This propeller pushes a 130 g toy car by blowing air rearward. Datum: the motor's end face on the shaft's axis, x rearward.

- Shaft: smooth, 2 mm across, ending at x = 9.4 mm. A fixed boss round it reaches x = 1.6. The propeller is pressed on and must not slip.
- Motor: turns clockwise seen from the shaft's free end. Rated 0.7 mN m at 8,500 rpm, stall 2.5 mN m.
- Thrust: at least 0.06 N on half-spent cells.
- Floor: 49.7 mm below the axis. Nothing may rise more than 50 mm above the axis.
- Rear tyres: 29 mm across, centred at x = −5 and 35.2 mm below the axis, between 24.65 and 34.65 mm to each side.
- Rearward room: to x = 34 mm.
- Indoor use, near children's hands. 10,000 a year.

Thrust from little power calls for a large disc, and the motor's torque limits it. At 78 mm across, the blades clear the floor by 10.7 mm. Three broad blades are twisted, with a pitch of 30 mm near the hub and 39 mm near the tip. I estimate that they ask 1.1 mN m, above the motor's rating; that is the price of the thrust.

It is injection moulded in PP, which bends rather than splinters when a blade is struck. The mould's parting follows the blades, so two plates form the twist without slides. Blades thin from 1.4 to 1 mm, with rounded edges.

The hub is a cup with walls of about 1.2 mm, open toward the motor. Its rim lies at x = 7.5 mm, which keeps the blades about 2.6 mm behind the tyres. The boss inside stands 2 mm proud of the cup and so takes 3.9 mm of shaft. Its bore has six flats, 1.9 mm across, that crush on the 2 mm shaft and grip it.

CAD program (build123d, mm):

```python
"""Propeller. The cup's rim lies on z = 0, and the air leaves toward +z."""

import math
from functools import cache
from build123d import *

LEAD_IN = 0.4
DECK_D = 90
DRAFT = 0.75
PROP_D = 78
BLADES = 3
PROP_X = 52.5  # the blades pass 2.6 behind the rear tyres
PROP_BORE = 1.9  # across six flats, which crush on the smooth 2 mm shaft of the 130 frame
HUB_D = 16.4
HUB_L = 13
HUB_WALL = 1.2
HUB_END_R = 2.5
HUB_STEP = 0.02  # between the hub's two cones at z = 0; their drafts widen it to 0.06 to 0.24 along the parting
SEAM = (0.25, 0.3)  # the line that the parting leaves on the hub: proud, wide
SEAM_SPAN = (46, 110)  # degrees, from one blade to the next
PROP_BOSS_D = 5
PROP_BOSS_PROUD = 2  # it takes two diameters of the shaft
LEADING_EDGE = [(7.2, -2), (20, -4.7)]  # radial, across
TRAILING_EDGE = [(4.3, 6), (19, 12.7)]
TIP_ANGLES = (-18, 27.5)
TIP_CORNERS = (3, 4)
BLADE_EDGE_R = 0.35
BLADE_SPAN = (-22, 58)  # degrees that a blade's screw surface covers
BLADE_STATIONS = [(8, 3.4, 30, 1.6), (38, 5.2, 39, 1)]  # radius, height, pitch, thickness along z
MOTOR_X = DECK_D / 2  # the motor's end face; this and PROP_X count from the middle of the car's round deck, 90 across
SHAFT_OUT = 9.4  # as on the stock FA-130
UP = (Align.CENTER, Align.CENTER, Align.MIN)
DOWN = (Align.CENTER, Align.CENTER, Align.MAX)


def taper(length):
    return length * math.tan(math.radians(DRAFT))


def polar(radius, angle):
    return radius * math.cos(math.radians(angle)), radius * math.sin(math.radians(angle))


def nearest(shapes, x, y):
    return shapes.sort_by_distance((x, y, 0))[0]


def blade_line(radius, angle):
    """Height and thickness of the blade's screw surface."""
    root, tip = BLADE_STATIONS
    share = (radius - root[0]) / (tip[0] - root[0])
    height, pitch, thickness = (a + (b - a) * share for a, b in zip(root[1:], tip[1:]))
    return height + pitch * angle / 360, thickness


def swept(angles, corners, steps=8):
    """A loft round z through radial sections; corners(angle) gives each one's (radius, height) points."""
    first, last = angles
    with BuildPart(mode=Mode.PRIVATE) as body:
        for angle in (first + (last - first) * k / steps for k in range(steps + 1)):
            with BuildSketch(Plane.XZ.rotated((0, 0, angle))):
                Polygon(*corners(angle), align=None)
        loft()
    return body.part.solid()


def parting_height(radius, angle):
    """The propeller's parting follows each blade and ramps back to the next."""
    first, last = BLADE_SPAN
    following = first + 360 / BLADES
    if angle > following:
        angle -= 360 / BLADES
    elif angle > last:
        angle = last + (first - last) * (angle - last) / (following - last)
    return blade_line(radius, angle)[0]


def before_parting(inner, outer, bottom):
    """What lies on the motor's side of the propeller's parting."""
    first, last = BLADE_SPAN

    def corners(angle):
        return [(inner, bottom), (outer, bottom), *[(r, parting_height(r, angle)) for r in (outer, inner)]]

    sectors = [swept(span, corners) for span in ((first, last), (last, first + 360 / BLADES))]
    return [sector.rotate(Axis.Z, k * 360 / BLADES) for sector in sectors for k in range(BLADES)]


@cache
def hub_seam():
    """A fine bead along the parting, between two blades."""
    inner, outer = HUB_D / 2 - SEAM[0], HUB_D / 2 + SEAM[0]

    def corners(angle):
        return [(r, parting_height(r, angle) + side * SEAM[1] / 2) for r, side in ((inner, -1), (outer, -1), (outer, 1), (inner, 1))]

    return swept(SEAM_SPAN, corners, 16)


@cache
def blade():
    """A twisted sheet, cut to the blade's plan, with rounded edges."""
    radii = (HUB_D / 2 - HUB_WALL * 0.6, PROP_D / 2 + HUB_WALL)
    tips = [polar(PROP_D / 2, angle) for angle in TIP_ANGLES]

    def corners(angle):
        (z0, t0), (z1, t1) = (blade_line(r, angle) for r in radii)
        return [(radii[0], z0 - t0 / 2), (radii[1], z1 - t1 / 2), (radii[1], z1 + t1 / 2), (radii[0], z0 + t0 / 2)]

    screw = swept(BLADE_SPAN, corners)
    with BuildPart() as vane:
        with BuildSketch() as plan:
            with BuildLine():
                ThreePointArc(*LEADING_EDGE, tips[0])
                ThreePointArc(tips[0], (PROP_D / 2, 0), tips[1])
                ThreePointArc(*TRAILING_EDGE, tips[1])
                Line(LEADING_EDGE[0], TRAILING_EDGE[0])
            make_face()
            for tip, radius in zip(tips, TIP_CORNERS):
                fillet(nearest(plan.vertices(), *tip), radius)
        extrude(amount=HUB_L)
        add(screw, mode=Mode.INTERSECT)
        edges = [edge for face in vane.faces().sort_by(SortBy.AREA)[-2:] for edge in face.edges()]
        fillet([edge for edge in edges if math.hypot(edge.center().X, edge.center().Y) > HUB_D / 2], BLADE_EDGE_R)
    return vane.part


@cache
def hub_skirt():
    """The hub's wall ahead of the parting, drafted toward the open end."""
    with BuildPart() as skirt:
        Cone(HUB_D / 2, HUB_D / 2 + taper(HUB_L), HUB_L, align=UP)
        fillet(skirt.edges().group_by(Axis.Z)[0], LEAD_IN)
    return skirt.part


@cache
def hub_dome():
    """The hub behind the parting, drafted toward its closed end."""
    radius, pin = HUB_D / 2 - HUB_STEP, PROP_BOSS_D / 2 - HUB_WALL
    depth = HUB_L - (MOTOR_X + SHAFT_OUT - PROP_X) - HUB_WALL
    with BuildPart() as dome:
        Cone(radius, radius - taper(HUB_L), HUB_L, align=UP)
        fillet(dome.edges().group_by(Axis.Z)[-1], HUB_END_R)
        chamfer(dome.edges().group_by(Axis.Z)[0], LEAD_IN)
        with Locations((0, 0, HUB_L)):  # the boss is cored out behind the shaft
            Cone(pin, pin + 2 * taper(depth), depth, align=DOWN, mode=Mode.SUBTRACT)
    return dome.part


@cache
def hub_room():
    """The cup's hollow round the boss, and the six-sided bore on whose floor the shaft stops."""
    deep, mouth, boss, entry = HUB_L - HUB_WALL, HUB_D / 2 - HUB_WALL, PROP_BOSS_D / 2, PROP_BORE / 2 + LEAD_IN
    end, below = MOTOR_X + SHAFT_OUT - PROP_X, -2 * PROP_BOSS_PROUD
    with BuildPart() as room:
        with BuildSketch(Plane.XZ) as section:
            Polygon((0, below), (mouth, below), (mouth, 0), (mouth - taper(deep), deep), (boss + taper(deep + PROP_BOSS_PROUD), deep),
                    (boss, -PROP_BOSS_PROUD), (entry, -PROP_BOSS_PROUD), (0, entry - PROP_BOSS_PROUD), align=None)
            fillet(nearest(section.vertices(), mouth, deep), HUB_END_R - HUB_WALL)
            fillet([nearest(section.vertices(), boss, z) for z in (deep, -PROP_BOSS_PROUD)], LEAD_IN)
        revolve(axis=Axis.Z)
        with BuildSketch(Plane.XY.offset(below)):
            RegularPolygon(PROP_BORE / 2, 6, major_radius=False)
        extrude(amount=end - below)
    return room.part


skirts = [hub_skirt() & side for side in before_parting(HUB_D / 2 - HUB_WALL * 0.8, HUB_D, -PROP_BOSS_PROUD)]
dome, vane, seam, room = hub_dome(), blade(), hub_seam(), hub_room()
with BuildPart() as propeller:
    add(dome)
    add(skirts)
    Cylinder(PROP_BOSS_D / 2 + LEAD_IN, PROP_BOSS_PROUD, align=DOWN)
    with PolarLocations(0, BLADES):
        add(seam)
        add(vane)
    add(room, mode=Mode.SUBTRACT)

result = propeller.part
```
